A lineman hooks this part with an insulated stick to pull a plug-in cable connector off its bushing. The pull can reach 2,200 N, straight out from the connector's closed end, and it has to pass into rubber.

Measure y from the cable's axis, negative outwards. The closed end is a rubber face 51 mm across at y = −29. Behind it the conductive rubber is 6.5 mm thick, and at least 1 mm must remain between you and the insulation inside. The hook needs a clear opening 18 mm wide and 15 mm high above the face, open on both sides. Nothing may stand beyond y = −68, where the cabinet door closes. The connector spends days under water. Yearly need: 200,000.

The pull bends the crown and tears at the rubber; each sets one half of the shape.

The crown is a strip 12.5 × 2 mm, 19 mm between corners, with a section modulus of 8.3 mm³. Between built-in and free ends, 2,200 N gives 630 to 1,250 MPa. I expect about 940, to be tested. Hence precipitation-hardened stainless, stamped and wrapped soft, then hardened to a yield near 1,200 MPa. Inner bends are 3 mm, one and a half thicknesses.

In the rubber the strip widens into a 30 × 44 mm plate, whose ends are laser-welded into a closed loop. Its outer face bears on about 1,200 mm², or 1.8 MPa. It lies 3 mm deep, and four 6 mm holes let the rubber key through.

The crown's top is at y = −50.5 and carries a shallow dimple, which still leaves 18.3 mm of height for the hook.

CAD program (build123d, mm):

```python
"""Pulling eye."""

from functools import cache
from math import radians, tan
from build123d import *

HEAD_Y = -29
EYE_T, EYE_W, EYE_Y, EYE_TOP, EYE_SLOPE, EYE_BEND = 2, 12.5, -50.5, 9.5, 55, 3
DIMPLE_D, DIMPLE_H = 7, 1.2
EYE_SIDE, ANCHOR_L, ANCHOR_W, ANCHOR_R, ANCHOR_COVER = 21, 30, 44, 10, 3  # the strap's wide ends are welded into one buried plate
ANCHOR_BLEND, KEY_X, KEY_Z, KEY_D = 0.9, 7.5, 12, 6  # its corners at the strap, and holes that the rubber keys into
ANCHOR_Y = HEAD_Y + ANCHOR_COVER + EYE_T


def spun(axis, *rows):
    """A half section turned about X or Y. Rows are (along, radius), or (along, radius, corner radius)."""
    corners = [Vector(row[0], row[1]) if axis == Axis.X else Vector(row[1], row[0]) for row in rows]
    with BuildPart() as body:
        with BuildSketch() as half:
            Polygon(*corners, align=None)
            for corner, row in zip(corners, rows):
                if len(row) == 3:
                    fillet(half.vertices().sort_by_distance(corner)[0], row[2])
        revolve(axis=axis)
    return body.part


def eye_corners():
    """Corners of the strap's outer face, from the crown to one heel."""
    return [(EYE_TOP, EYE_Y), (EYE_SIDE, EYE_Y + (EYE_SIDE - EYE_TOP) * tan(radians(EYE_SLOPE))), (EYE_SIDE, ANCHOR_Y)]


@cache
def make_pulling_eye():
    with BuildPart() as eye:
        with BuildSketch() as loop:
            Polygon(*eye_corners(), *[(-x, y) for x, y in eye_corners()[::-1]], align=None)
            fillet(loop.vertices(), EYE_BEND + EYE_T)
            offset(amount=-EYE_T, mode=Mode.SUBTRACT)
        extrude(amount=EYE_W / 2, both=True)
        for y, mode in ((EYE_Y + EYE_T, Mode.ADD), (EYE_Y, Mode.SUBTRACT)):
            add(spun(Axis.Y, (y, 0), (y, DIMPLE_D / 2 + DIMPLE_H), (y + DIMPLE_H, DIMPLE_D / 2), (y + DIMPLE_H, 0)), mode=mode)
        with BuildSketch(Plane.XZ.offset(-ANCHOR_Y)) as anchor:
            RectangleRounded(ANCHOR_L, ANCHOR_W, ANCHOR_R)
            Rectangle(ANCHOR_L + EYE_T, EYE_W)
            fillet(anchor.vertices().sort_by_distance((0, 0, 0))[:4], ANCHOR_BLEND)
            with GridLocations(2 * KEY_X, 2 * KEY_Z, 2, 2):
                Circle(KEY_D / 2, mode=Mode.SUBTRACT)
        extrude(amount=EYE_T)
    return eye.part


result = make_pulling_eye()
```
